A robot's wheel bearing housing bolts to the side of a hollow leg whose wall is only 5 mm steel. Design the reinforcement between them; 160 a year.

All from the axle's centre, on the leg's outer face:
- The housing is 114 across where it passes through the leg's wall, is centred by a gear unit inside the leg, and has a flange of 180.
- Six M10 screws on a circle of 150, two of them level with the centre, run through everything into the gear unit.
- The housing's flange must sit 8 off the leg's face.
- The wall is flat for 139 to each side, and ends 157 below.
- The wheel brings 0.93 kN m of bending, and up to 900 N m of drive torque.
- Mud and water.

The thin wall can't take the wheel's bending close round the housing, so the load has to be spread before it gets there. A disc of 250, welded round its rim, brings the weld's peak line load to 926 N m / (π × 125²) = 19 N/mm. At the screw circle of 150 it would be 52. The disc still leaves 14 of flat wall on each side for the weld.

It is 8 mm S235, which is the stand-off asked for, and laser cutting makes it in one step. The centre hole is 114.5: it clears the housing, because the gear unit does the centring. The six holes are 11, so the M10 screws pass freely and clamp housing, pad, wall and gear unit in one stack. At 900 N m each screw's share is 2 kN, which the clamped faces carry by friction.

CAD program (FreeCAD, mm):

```python
"""Hub pad. z = 0 lies on the leg's face, x points down and y is level."""

import math
import FreeCAD as App
import Part
from FreeCAD import Vector

PAD_D, PAD_T = 250, 8
HOUSING_PILOT = 114
HOUSING_CIRCLE = 150
CLEAR = {3: 3.4, 4: 4.5, 5: 5.5, 6: 6.6, 8: 9, 10: 11, 14: 15.5, 16: 17.5}


def holes(points, d, depth):
    return [Part.makeCylinder(d / 2, depth, Vector(x, y, 0)) for x, y in points]


def ring_of(circle, count, start=0):
    return [(circle / 2 * math.cos(a), circle / 2 * math.sin(a)) for a in (math.radians(start + 360 * k / count) for k in range(count))]


def cap_screws(circle, count):
    return ring_of(circle, count, 180 / count)


HOUSING_SCREWS = cap_screws(HOUSING_CIRCLE, 6)


def make_hub_pad():
    pad = Part.makeCylinder(PAD_D / 2, PAD_T)
    pad = pad.cut(holes([(0, 0)], HOUSING_PILOT + 0.5, PAD_T))
    pad = pad.cut(holes(HOUSING_SCREWS, CLEAR[10], PAD_T))
    return pad


result = make_hub_pad()
Part.show(result)
```
